Background: a servo motor's rotor carries four rows of eight magnets, bonded to steel sleeves. Each row is turned on by 3.75° from the one before, to cancel cogging. This piece goes between two rows and places the magnets.

Requirements, from the rotor's axis:
- Sleeves: 59 mm outside.
- Magnets: 50 mm long, 21 mm wide with parallel sides, from radius 29.55 to 33.5, evenly spaced.
- The four rows and three spacers share 203.2 mm of length.
- A fibre band is wound tightly over the magnets; nothing may stand up under it.
- It must set position and angle of both rows without a jig, and not lead flux.
- Rotor up to about 125 °C, 3000 rpm.
- 9,000 a year.

Four magnets take 200 mm of the 203.2, so each spacer may be about 1 mm thick. I make it a 1 mm ring with eight fingers on each face, which stand in the gaps between magnets. The back fingers are turned on by 3.75°, so the moulding itself sets the skew. Turned over, the ring gives the same sense of skew, so it can't be fitted wrongly.

The gaps widen outwards, and the fingers follow them, from about 1.7 to 3.5 mm wide, 0.05 mm off the magnets. They are 4 mm long, enough to guide a magnet's end, and 2.1 mm high. The ring's outside is 66.8 mm, just below the magnets, so the band never touches it.

PPS with 40 % glass keeps its size at 125 °C and fills thin fingers. It is injection moulded, parted at one face of the ring, with 1° of draft on the fingers.

The part in build123d (millimetres):

```python
"""Magnet spacer. A ring between two rows. Its fingers stand between the poles, those on the back turned on by the skew; it fits either way round."""

from math import cos, lcm, radians, tan
from build123d import *

TEETH = 12
POLES = 8
ROWS = 4
SLEEVE_D = 59
MAGNET_T = 4
MAGNET_W = 21
BOND = 0.05
SKEW = 360 / lcm(TEETH, POLES) / ROWS  # from row to row, so that the rows' cogging cancels
SPACER_T, FINGER_L, FINGER_H = 1, 4, 2.2  # the rings that set the magnets' places and the skew
ROTOR_D = SLEEVE_D + 2 * MAGNET_T


def outline(points, plane=Plane.XY):
    """A polygon; a third number rounds that corner."""
    with BuildSketch() as sketch:
        with BuildLine():
            Polyline(*[p[:2] for p in points], close=True)
        make_face()
        for u, v, radius in (p for p in points if len(p) > 2):
            fillet(sketch.vertices().sort_by_distance((u, v, 0))[0], radius)
    face = sketch.sketch.face()
    return plane * (face if face.normal_at().Z > 0 else -face)


SPACER_R = ROTOR_D / 2 - 0.1

foot, gap = SLEEVE_D / 2 + BOND, radians(180 / POLES)
finger = [(r, side * (r * tan(gap) - (MAGNET_W / 2 + BOND) / cos(gap))) for r, side in ((foot + 0.1, -1), (foot + FINGER_H, -1), (foot + FINGER_H, 1), (foot + 0.1, 1))]
with BuildPart() as part:
    with BuildSketch():
        Circle(SPACER_R)
        Circle(foot, mode=Mode.SUBTRACT)
    extrude(amount=-SPACER_T)
    for z, way, turn in ((0, 1, 0), (-SPACER_T, -1, SKEW)):
        with BuildSketch(Plane.XY.offset(z)):
            with PolarLocations(0, POLES, 180 / POLES + turn):
                add(outline(finger))
        extrude(amount=way * FINGER_L, taper=1)

result = part.part
```
